A sprung cross bar latches each folding arm of a survey drone, and this piece keeps the bar's compression spring straight while moving with the bar. The spring is 5.5 mm outside, of 0.6 mm wire, and fills the 20 mm between a flat on the bar and a fixed lug; the lug is 5 mm thick with a 4.3 mm hole on the spring's axis, and the bar has an M3 thread on the same axis. The bar retreats 6 mm toward the lug against 6 to 11 N, must shut fully against its own stop, and works in rain and grit; 1,200 are needed a year.

The spring's bore is 5.5 − 1.2 = 4.3 mm, the same as the lug's hole, so one 4 mm diameter runs in both with 0.15 mm of play a side. A bare M3 screw would be loose there, and its thread would rub on the lug.

A plain tube with a 0.4 mm wall leaves a 3.2 mm bore for that screw, which clamps it to the bar. At 0.4 N m the screw pulls about 0.4 / (0.2 × 0.003) = 670 N; over 4.5 mm² of wall that is 150 MPa, so it is tightened no harder.

Length follows from the bar's shut position: 20 mm of spring, 5 mm of lug and 0.5 mm more make 25.5 mm. The screw's head then stays clear of the lug, and the bar reaches its own stop. Stock 304 tube resists rain and needs only sawing and tumbling.

CAD program (CadQuery, mm):

```python
"""Guide sleeve."""

import cadquery as cq

GUIDE_D, GUIDE_WALL, GUIDE_L = 4, 0.4, 25.5   # the spring's guide, clamped to the bar by its screw

result = (
    cq.Workplane("XY")
    .circle(GUIDE_D / 2)
    .circle(GUIDE_D / 2 - GUIDE_WALL)
    .extrude(GUIDE_L)
)
```
